A dispensing arm's inner section is a rectangular steel tube, 35 wide, 20 high and 2 mm in the wall, rising at 28°. Alone it lets the far end sag too much. A second member is to run parallel above it.
- Both ends meet vertical steel faces, 158 mm apart. Seen from the table top, the member's middle meets the first at height 165 and the second at 249.
- The first face is 20 mm wide, the second 35 mm.
- The lower tube's middle lies 51 mm further down at both faces.
- Bending moment on the pair: about 115 N m at the first face.
- The second face has a 3 mm vent hole at the member's middle.
- 150 a year; coated together with the arm.

Set above the tube, the member turns bending into a pull. The two lie 51 x cos 28° = 45 mm apart, so it carries 115 / 0.045 = 2.6 kN.

I take 15 x 15 x 1.5 mm square tube in S355. Its 78 mm² see 33 MPa, so strength isn't the point. The pair is about ten times as stiff in bending as the lower tube alone.

The width follows from the narrow face: 15 mm on 20 leaves 2.5 mm on each side for a weld bead. Both faces are vertical and the tube rises at 28°, so both ends are sawn to the same 28° bevel, 179 mm apart along the axis. One saw setting does both. It needs no hole of its own, since the welded tube breathes through the vent in the face.

The part in FreeCAD (millimetres):

```python
"""Brace, drawn level along x. The origin is its middle at the first face, 165 above the table top; in place it rises at 28 degrees."""

import math
import FreeCAD as App
import Part
from FreeCAD import Vector

ROOT_FRONT = 40
ARM_RISE = 28
BRACE = (15, 15, 1.5, 2)
NECK_BACK = 198


def bar(x0, x1, wide, high, corner):
    """A bar along x, centred on the axis, with its long edges rounded."""
    box = Part.makeBox(x1 - x0, wide, high, Vector(x0, -wide / 2, -high / 2))
    long_edges = [e for e in box.Edges if abs(e.Length - (x1 - x0)) < 1e-6]
    return box.makeFillet(corner, long_edges)


BRACE_CUTS = ((NECK_BACK - ROOT_FRONT) / math.cos(math.radians(ARM_RISE)), ARM_RISE, ARM_RISE)

wide, high, wall, corner = BRACE
length, start, end = BRACE_CUTS

outer = bar(-high, length + high, wide, high, corner)
inner = bar(-high, length + high, wide - 2 * wall, high - 2 * wall, corner - wall)
tube = outer.cut(inner)

# The bevelled ends, as a side view in x-z
ends = [
    Vector(x + z * math.tan(math.radians(bevel)), -wide, z)
    for x, bevel, z in ((0, start, -high), (length, end, -high), (length, end, high), (0, start, high))
]
envelope = Part.Face(Part.makePolygon(ends + ends[:1])).extrude(Vector(0, 2 * wide, 0))

result = tube.common(envelope)
Part.show(result)
```
